Please design the lower half of the housing for one pole of a three-pole circuit breaker; a cover closes it. Datum: x forward from the rail's face, y up from the rail's centre, z from the pole's middle plane toward the cover.

- Poles stack at 17.8 mm.
- Rail: 35 mm high, lips 1 mm thick. The upper lip carries the breaker. A sprung slider, z ±5, runs below at x −4 to −1.2.
- Steel pins, 2 x 14 mm, at (48, 7) and (61, −11.5).
- 2.2 mm rivets at (2.8, 35), (39.9, ±29), (51, −18.5), (3.8, −26.5), (2.3, −32.5).
- Fixed contact: lugs 14.6 mm wide, x 22.9 to 24.1, y −15.5 to −9.5.
- Contact spring: foot at (43, −11), 15.5 N.
- Terminal screws at y ±36.5, driven from the front. Wires up to 25 mm² enter from both ends.
- Cover plate window: 46 mm high.
- Trip coupler: a 1.6 mm rod at (58.95, 10.85) that passes through to the next pole and swings about (48, 7), from −6.5° to +21°.
- Terminal barriers with hinged flaps snap onto both ends, at y ±45.

Inside are 277 V to earth, 480 V to the next pole, and arcs from 10 kA faults. We need 300,000 a year.

The half must insulate, resist flame and hold every pin in place, so I mould it in glass-filled flame-retardant PA6. Walls are 1.4 mm, which leaves 7.5 mm of depth on this side of the middle plane. Draft is 0.6°.

Wire mouths and screwdriver holes are cut by the joint with the cover, so they form along the mould's pull without slides.

Each pin stands in a boss with a 2.04 mm bore. Around the rivets, spigots reach 5 mm past the joint. They locate the cover and lengthen the path from live parts to the rivets. Tongues lap the joint in the same way toward the rail, and between the exhaust and the lower terminal.

The rail recess is 35.4 mm high, with a fixed hook reaching 2.3 mm into it behind the upper lip. Ribs hold the contact's lugs with 0.1 mm of play above and below. Two vents at the lower end let the arc's gas out.

The model, in build123d:

```python
"""Base."""

from functools import cache
from math import asin, atan2, degrees
from build123d import *

PITCH = 17.8
WALL, DRAFT, PLAY = 1.4, 0.6, 0.1
SIDE = PITCH / 2
ROOM = SIDE - WALL
BACK, SHOULDER, FRONT = -5.5, 43, 64
END, NOSE = 45, 22.5
RAIL, LIP, REACH, HEEL = 17.7, 1.2, 2.3, 19.3  # foot for the hat rail 35 x 7.5, IEC 60715
OUTLINE = [(0, -RAIL), (-LIP, -RAIL), (-LIP, -HEEL), (BACK, -HEEL), (BACK, -END), (SHOULDER, -END), (SHOULDER, -NOSE),
           (55, -NOSE), (57.5, -22), (FRONT, -22, 0.6), (FRONT, 22, 0.6), (57.5, 22), (55, NOSE), (SHOULDER, NOSE),
           (SHOULDER, END), (-2, END), (BACK, 29), (BACK, HEEL), (-LIP, HEEL), (-LIP, RAIL), (0, RAIL)]
SEAM = 3.7  # round the nose the cover reaches this far past the middle
RIVETS = [(2.8, 35), (39.9, 29), (51, -18.5), (39.9, -29), (3.8, -26.5), (2.3, -32.5)]
RIVET_SINK = 1.6
RIVET_BORE = 2.6
BOSS_R, SPIGOT_R, LAP = 3.2, 2.2, 5  # spigots and tongues reach across the seam for creepage
LAPS = {LAP: [(0.85, 1.95, -24, 21.25), (-4.6, 1.95, 20.15, 21.25),  # toward the rail
              (7, 8.1, -43.7, -39.1), (7, 12.6, -40.2, -39.1), (11.5, 12.6, -40.2, -28.9),  # between exhaust and line terminal
              (11.5, 21.9, -30, -28.9), (20.8, 21.9, -30, -23.3)],
        6.5: [(39.65, 40.75, -19, -1.3), (35, 40.75, -2.4, -1.3)]}  # between yoke and main spring
VENTS, VENT_W, VENT_HALF = (0.4, 4.15), 2.75, 5.6  # behind the barrier's rear rib, round two bends from the chute
CHEEK_R, CHEEK_FROM, SHROUD_R, SEAL_ANGLES = 9.4, 5.8, 8.1, (24, -27)
DIMPLES = [((9.3, 12), 3.5), ((58.5, 12), 3.5), ((61.2, 19.2), 1.9)]
RELIEF = 0.25
SKIRT, GROOVE, TONGUE = 4.3, 2.4, 1
RUNNERS = [(0, 5), (39, SHOULDER + PLAY)]  # the tongues that run in the case's grooves
BARRIER_SLIDE = 6  # it is set on the end and pushed back, so that no groove passes the cage
TAB_GAP = 4.35
CATCH_AT = 38
CLIP = (41.3, 36.5, 39, 0.9)  # the flap's side lug: rear edge, from, to, depth of its notch
HINGE = Vector(43.4, 43.8)
FLAP_T = 1.6
STUB_R = 0.85
FLAP_TIP, FLAP_TONGUE = -18.8, 3.65
SNAP_L = 4.4
KEEPER = HINGE + (-SNAP_L, FLAP_TIP - PLAY)  # the ledge that the flap's catch hooks behind
CATCH_POCKET = (37.2, SHOULDER - WALL, 24, 26.3)  # walled off from the pole's inside
SCREW_AT = 36.5
STRAP_LEG = 2.8
STRAP_T = 1.2
STRAP_W = 9
PINCH = 0.05
LIP_NECK, LIP_NECK_W = (25.9, 29.6), 6  # neck in the terminal strap's lip; the head beyond it hangs on ribs, which take the screwdriver's thrust
LOAD_LUGS = (13.5, 19.5)
LEG_LUGS = (14, 19.5)
HANDLE_AT = Vector(61, -11.5)
PIVOT = Vector(48, 7)
PIN_D = 2
PIN_L = 14
ARM_PIN = Vector(-9.5, 1.5)
CARRIER_Z = (-3.9, -0.9)
CARRIER_SWING = 21
TRIP_SWING = 6.5
COUPLER = Vector(10.95, 3.85)
COUPLER_D = 1.6
COUPLER_BOSS = 1.9
SPRING_SEAT = Vector(-5, -4.5)
SHIELD_Z = 3.6
SHIELD_PEGS = [(6.5, -3), (24.5, 7)]
ADJUSTER_AT = 23
PLUG_D, PLUG_L, KEY_HOLE = 2.6, 2.2, 1.9  # the way to the calibration screw; a cemented plug seals it after setting
SLIDER_X = (-4, -LIP)
SLIDER_HALF = 5
SLIDER_TRAVEL = 2.8
SLIDER_SEAT = -36
WEDGE = [(-LIP, -15.9), (-0.65, -17.6), (-0.65, -18), (-LIP, -18.3)]  # the springs drive it under the rail's lip, which it clamps
MAIN_SPRING = dict(wire=0.6, outer=4.4, active_coils=11, free_length=18.5, fitted_length=13.5)  # 11 N open, 15.5 N closed
SLIDER_SPRING = dict(wire=0.35, outer=2.6, active_coils=10, free_length=12, fitted_length=9.7)
SLIDER_NOTCH = SLIDER_SEAT + 1.5 + SLIDER_SPRING["fitted_length"]
MAIN_SEAT = PIVOT + SPRING_SEAT - Vector(0, MAIN_SPRING["fitted_length"])
LATCH_WIRE = 0.3
TORSION_R = 2.4
PEG_AT = 4.2
PEG_R = 0.8
CUT = Mode.SUBTRACT


def polar(radius, angle):
    return Vector(radius, 0).rotate(Axis.Z, angle)


def bearing(way):
    return degrees(atan2(way.Y, way.X))


def wound(pivot, post, radius, wire):
    """Places of a torsion spring round a pivot, its long leg lying on a post, and of the peg for its short leg."""
    way, reach = Vector(post) - pivot, TORSION_R + wire / 2
    lean = degrees(asin((reach + radius) / way.length))
    place = Pos(pivot) * Rot(Z=bearing(way) + 90 - lean)
    return place, (place * Pos(-PEG_AT, reach + PEG_R)).position


LATCH_SPRING, LATCH_PEG = wound(PIVOT, PIVOT + COUPLER, COUPLER_BOSS - PLAY, LATCH_WIRE)


def level(z):
    return Plane.XY.offset(z)


def field(x0, x1, y0, y1, radius=0, mode=Mode.ADD):
    """Sketches a rectangle by its edges."""
    outline([(x0, y0, radius), (x1, y0, radius), (x1, y1, radius), (x0, y1, radius)], mode)


def outline(corners, mode=Mode.ADD):
    """Sketches a polygon; a third number rounds that corner."""
    face = Face(Wire.make_polygon([corner[:2] for corner in map(tuple, corners)]))
    for x, y, *radius in corners:
        if any(radius):
            face = face.fillet_2d(radius[0], [face.vertices().sort_by_distance((x, y))[0]])
    add(face if face.normal_at().Z > 0 else -face, mode=mode)


def discs(centres, radius, mode=Mode.ADD):
    add([Face(Wire.make_circle(radius, Plane(origin=Vector(centre)))) for centre in centres], mode=mode)


def block(x0, x1, y0, y1, z0, z1, mode=Mode.ADD):
    low = Vector(min(x0, x1), min(y0, y1), min(z0, z1))
    add(Solid.make_box(abs(x1 - x0), abs(y1 - y0), abs(z1 - z0), Plane(low)), mode=mode)


def drafted(amount, mode=Mode.ADD, sketch=None):
    """Extrudes the last sketch along Z, its sides leaning in by the draft."""
    prisms = extrude(sketch, amount, dir=(0, 0, 1), mode=Mode.PRIVATE).solids()
    box = prisms[0].bounding_box()
    root = Plane(box.min) if amount > 0 else Plane(box.max, z_dir=(0, 0, -1))
    add([prism.draft(prism.faces().filter_by(Axis.Z, reverse=True), root, DRAFT) for prism in prisms], mode=mode)


def posts(centres, radius, z0, z1, mode=Mode.ADD, taper=False):
    """Round posts or holes from z0 to z1."""
    with BuildSketch(level(z0)) as feet:
        discs(centres, radius)
    if taper:
        drafted(z1 - z0, mode, feet.sketch)
    else:
        extrude(feet.sketch, z1 - z0, mode=mode)


def both_ends(features, mode):
    add([features, features.mirror(Plane.XZ)], mode=mode)


def barrier_seats():
    with BuildPart() as seats:
        skirt, floor = END - SKIRT - PLAY, 2 * TONGUE + PLAY - SIDE
        block(-PLAY, SHOULDER + 1, skirt, END, -SIDE, floor - TONGUE)  # rebate, grooves and way in for the barrier
        for x0, x1 in RUNNERS:
            block(x0 - PLAY, x1 + BARRIER_SLIDE, skirt, END - GROOVE + PLAY, -SIDE, floor)
            block(x0 + BARRIER_SLIDE - PLAY, x1 + BARRIER_SLIDE + PLAY, skirt, END, -SIDE, floor)
        block(HINGE.X - STUB_R - PLAY, SHOULDER, HINGE.Y - STUB_R - PLAY, END, -SIDE, 0)  # the flap's stub and knuckle
        block(HINGE.X - FLAP_T - 0.2, SHOULDER, HINGE.Y - FLAP_T - 0.2, END, -TAB_GAP, 0)
        block(CATCH_AT - 0.2, CATCH_AT + 2.05, END - 0.55, END, -2.8, 0)  # the barrier's barb
    return seats.part


@cache
def half_outside():
    """The outer shape that base and cover share, from the middle plane down."""
    with BuildPart() as ribs:
        for y0, y1 in ((NOSE - 0.5, 23.8), (27.6, 28.7)):
            block(SHOULDER - 0.5, SHOULDER + 0.8, y0, y1, 0.4 - SIDE, -4.2)
    with BuildPart() as half:
        with BuildSketch():
            outline(OUTLINE)
        drafted(-SIDE)
        chamfer(half.edges().group_by(Axis.Z)[0], 0.2)
        with BuildSketch(level(-CHEEK_FROM)):  # stepped cheek beside the handle
            cheek(CHEEK_R)
        drafted(CHEEK_FROM - SIDE)
        with BuildSketch(level(-CHEEK_FROM)):
            cheek(SHROUD_R)
        extrude(amount=CHEEK_FROM - SEAM)
        for angle in SEAL_ANGLES:  # pockets for a locking clip
            with BuildSketch(Plane(Pos(HANDLE_AT) * Pos(Z=-SIDE) * Rot(Z=angle))):
                field(7.1, 11, -1.7, 1.7, 1)
            extrude(amount=1.5, mode=CUT)
        with BuildSketch():  # fixed rail hook
            outline([(-LIP, HEEL + 1), (-LIP, RAIL - REACH + 0.5), (-1.6, RAIL - REACH), (-2.6, RAIL - REACH), (-5, HEEL + 1)])
        drafted(-SLIDER_HALF)
        both_ends(barrier_seats(), CUT)
        both_ends(ribs.part, Mode.ADD)
        with BuildSketch(level(-SIDE)):  # shallow lands round the holes and along the nose
            discs(RIVETS, 3.8)
            for centre, radius in DIMPLES:
                discs([centre], radius + 1.2)
            outline([(41.5, 29), (41.5, 21.2), (58, 21.2), (58, 7.6), (FRONT + 1, 7.6), (FRONT + 1, 29)])
            field(41.5, FRONT + 1, -24, -21.2)
        extrude(amount=RELIEF, mode=CUT)
        posts(RIVETS, 2.25, -SIDE, RIVET_SINK - SIDE, CUT)
        with BuildSketch(level(-SIDE)):
            for centre, radius in DIMPLES:
                discs([centre], radius)
        extrude(amount=1, mode=CUT)
    return half.part


def cheek(radius):
    discs([HANDLE_AT], radius)
    field(FRONT - 1, FRONT + radius, -NOSE, NOSE, mode=Mode.INTERSECT)


TERMINAL_RIBS = {0: [(12.2, 13.5, 29.6, 40.6), (12.2, 22.8, 29.6, 30.9), (24.2, SHOULDER, 29.6, 30.9), (39.9, SHOULDER, 29.6, END),  # cage
                     (7.7, 12.9, 39.8, 41.1), (7.7, 8.9, 39.8, END),  # its apron
                     (36, SHOULDER, 22.8, 24), (36, 37.2, 22.8, 30), (KEEPER.X, SHOULDER, 23, KEEPER.Y)],  # the flap's catch
                 LIP_NECK_W / 2 + PLAY: [(LIP_NECK[1] - 1.4, LIP_NECK[1], 41.9, END)],
                 STRAP_W / 2 + PLAY: [(22.5, 24.5, 29.6, 30.9)],
                 5.7: [(-2.5, 12.4, 39.4, END), (37.7, SHOULDER, 39.4, END)],  # behind the barrier's grooves
                 6.95: [(13, 41, 33, 34.2), (12, 41, 39.4, END)]}
RIBS = {0: [(12.8, 20, 26.4, 27.6), (12.8, 20, 29, 30), (BACK, -2.5, 20, 28),  # load strap, plug
            (21.5, 22.8, -30, -22.1), (30, 36.6, -23.8, -22.6), (20.5, 24, 12.2, 13.3),  # vent wall, tube, the arm's rebound
            (40, 47, MAIN_SEAT.Y - 1.2, MAIN_SEAT.Y), (45.9, 47, MAIN_SEAT.Y - 1, -6),  # main spring
            (-1, 0.3, -END, -18.5), (0, 1.4, -26, -18.5), (0, 3.5, -33, -25),  # slider
            (48.5, 53.5, -NOSE, -19), (40, SHOULDER, 26.2, 30), (40, SHOULDER, -30, -26.2)],  # webs of the rivet bosses
        2.35: [(42.4, 43.6, MAIN_SEAT.Y - 1, -4)],
        3.3: [(36.3, 40, -18.8, -17.7), (26.4, 27.6, -3.5, -2.1), (31.9, 33.1, -23, -19)],
        5.15: [(38.4, 40, -18, -2), *[(x - 2.5, x + 2.5, y - 0.4, y + 0.4) for x, y in SHIELD_PEGS],
               # the load strap's lugs are pressed in between these: one pair takes the terminal's loads, the other holds the thermal trip
               *[(x, x + 1.6, 26.4, 30) for x in (LOAD_LUGS[0] + PINCH - 1.6, LOAD_LUGS[1] - PINCH)],
               *[(1, 5.2, y, y + 1.2) for y in (LEG_LUGS[0] + PINCH - 1.2, LEG_LUGS[1] - PINCH)],
               (1, STRAP_LEG - STRAP_T / 2, *LEG_LUGS), (STRAP_LEG + STRAP_T / 2, 5.2, *LEG_LUGS)],
        6.3: [(0, 25.4, -23.4, -22.1), (0, 6, -26, -23), (24.2, 25.4, -30, -22.1), (0, 21.5, -8.9, -7.7),  # chute, line strap
              (24.2, 25.4, -16.8, -8.2), (23, 25.4, -9.4, -8.2), (23, 25.4, -16.8, -15.6)]}  # fixed contact


@cache
def half_case():
    with BuildPart() as room:
        with BuildSketch():
            outline([corner[:2] for corner in OUTLINE])
            offset(amount=-WALL, kind=Kind.INTERSECTION)
            discs([HANDLE_AT], 6.3)
        drafted(-ROOM)
        with BuildSketch(level(-ROOM)):
            for centre, radius in DIMPLES:
                discs([centre], radius + 0.9)
        extrude(amount=0.5, mode=CUT)
        posts(SHIELD_PEGS, 1, -ROOM, -SHIELD_Z - 0.2, CUT)
        posts(RIVETS, BOSS_R, -ROOM, 0, CUT, taper=True)
        for depth in sorted({*RIBS, *TERMINAL_RIBS}):
            with BuildSketch(level(-ROOM)):
                for x0, x1, y0, y1 in TERMINAL_RIBS.get(depth, []):
                    field(x0, x1, y0, y1)
                    field(max(x0, 0), x1, -y1, -y0)
                for rib in RIBS.get(depth, []):
                    field(*rib)
            drafted(ROOM - depth, CUT)
    with BuildPart() as mouth:
        with BuildSketch(Plane.XZ.offset(-END)):  # for the wire; a 12 mm finger stays clear of the strap
            field(15.6, 29.5, -4, 4, 2)
        extrude(amount=WALL + 0.1)
        with Locations(Plane.YZ.offset(SHOULDER) * Pos(SCREW_AT, 0)):  # for the screwdriver
            Cylinder(3.5, 7)
        with BuildSketch():  # the flap's catch gives way toward the rivet's boss
            field(*CATCH_POCKET[:2], KEEPER.Y + PLAY, CATCH_POCKET[3])
        drafted(1 - ROOM)
    with BuildPart() as openings:
        both_ends(mouth.part, Mode.ADD)
        with BuildSketch():
            for x in VENTS:
                field(x, x + VENT_W, -END - 1, 2 - END)
        drafted(-VENT_HALF)
        with BuildSketch():  # the way of the rail slider
            for y, front in ((-END, SLIDER_X[1]), (-HEEL, WEDGE[1][0])):
                field(SLIDER_X[0] - PLAY, front + 0.15, y - 2, y + 2)
        drafted(-SLIDER_HALF - PLAY)
        with Locations(Plane.YZ.offset(BACK) * Pos(ADJUSTER_AT, 0)):  # for calibration
            Cylinder((PLUG_D + PLAY) / 2, 2 * PLUG_L)
            Cylinder(KEY_HOLE / 2, 10)
        posts([HANDLE_AT + polar(7.9, angle) for angle in SEAL_ANGLES], 0.6, -SIDE, 0)  # for a sealing wire
    return half_outside() - room.part - openings.part


def nose_wall(grow=0):
    """The wall round the nose, between the middle plane and the seam."""
    with BuildPart() as wall:
        with BuildSketch():
            if grow:
                field(SHOULDER, FRONT + 1, -NOSE - 1, NOSE + 1)
            else:
                outline(OUTLINE)
            with BuildSketch(mode=CUT):
                outline([corner[:2] for corner in OUTLINE])
                offset(amount=-WALL - grow, kind=Kind.INTERSECTION)
            discs([RIVETS[2]], BOSS_R + grow - PLAY)
            field(SHOULDER + 1 - grow / 10, FRONT + 1, -END, END, mode=Mode.INTERSECT)
        drafted(-SEAM)
    return wall.part


def laps(root, spare=0):
    for reach, fields in LAPS.items():
        with BuildSketch(level(root)) as tongues:
            for lap in fields:
                field(*lap)
        drafted(reach + spare - root, sketch=tongues.sketch)


def pin_bosses(pivot_top, handle_top):
    with BuildPart() as bosses:
        for centre, top in ((PIVOT, pivot_top), (HANDLE_AT, handle_top)):
            posts([centre], 1.95, -ROOM, top, taper=True)
            posts([centre], PIN_D / 2 + 0.02, -PIN_L / 2 - PLAY, top, CUT)
    return bosses.part


def flap_notch(end):
    with BuildPart() as notch:
        block(CLIP[0] - PLAY, SHOULDER, end * (CLIP[1] - 0.6), end * (CLIP[2] + PLAY), -SIDE, CLIP[3] - SIDE)
    return notch.part


def flap_seats(end):
    """Cuts the notch for one flap's side lug, and the slot for the other's catch."""
    near, far = CATCH_POCKET[2:]
    corners = [(SHOULDER + 0.5, near), (KEEPER.X - 0.5, KEEPER.Y + PLAY), (KEEPER.X - 0.5, far), (SHOULDER + 0.5, far)]
    add(flap_notch(end), mode=CUT)
    with BuildSketch() as slot:
        outline([(x, -end * y) for x, y in corners])
    drafted(-FLAP_TONGUE - PLAY, CUT, slot.sketch)


RIVET_LEVELS = {0: RIVETS[:2] + RIVETS[3:], -SEAM: RIVETS[2:3]}  # where base and cover meet round the rivets


def coupler_slot():
    with BuildSketch(Plane(PIVOT)) as slot:
        angle = bearing(COUPLER)
        SlotArc(Edge.make_circle(COUPLER.length, start_angle=angle - TRIP_SWING, end_angle=angle + CARRIER_SWING), COUPLER_D + 0.4)
    extrude(slot.sketch, SIDE, both=True, mode=CUT)


with BuildPart() as details:
    add(pin_bosses(CARRIER_Z[0] - PLAY, -SEAM))
    for z, centres in RIVET_LEVELS.items():  # spigots locate the cover and screen the rivets
        posts(centres, SPIGOT_R, z, z + LAP, taper=True)
    with BuildSketch(Plane(PIVOT + ARM_PIN).offset(-ROOM)):  # the carrier's stop takes the opening blow edgewise
        field(-0.7, 0.7, 2.77, 8)
    drafted(ROOM - 2.4)
    posts([LATCH_PEG], PEG_R, -ROOM, CARRIER_Z[0] - PLAY, taper=True)
    with BuildSketch(level(-ROOM)):  # bed of the slider's spring; its ends stop the slider
        field(BACK + 1, -0.5, SLIDER_SEAT, SLIDER_SEAT + 2.5)
        field(BACK + 1, -0.5, SLIDER_NOTCH - SLIDER_TRAVEL - 1.2, SLIDER_NOTCH - SLIDER_TRAVEL)
    drafted(ROOM - 1.4)
    block(SLIDER_X[0] + PLAY, SLIDER_X[1] - PLAY, SLIDER_SEAT + PLAY, SLIDER_SEAT + 1.5, -1.4, 1.3)  # its seat
with BuildPart() as base:
    add(half_case())
    add(nose_wall(1), mode=CUT)
    add(details.part)
    laps(-ROOM)
    both_ends(barrier_seats(), CUT)
    flap_seats(1)
    coupler_slot()
    posts(RIVETS, RIVET_BORE / 2, LAP, -SIDE, CUT, taper=True)

result = base.part
```
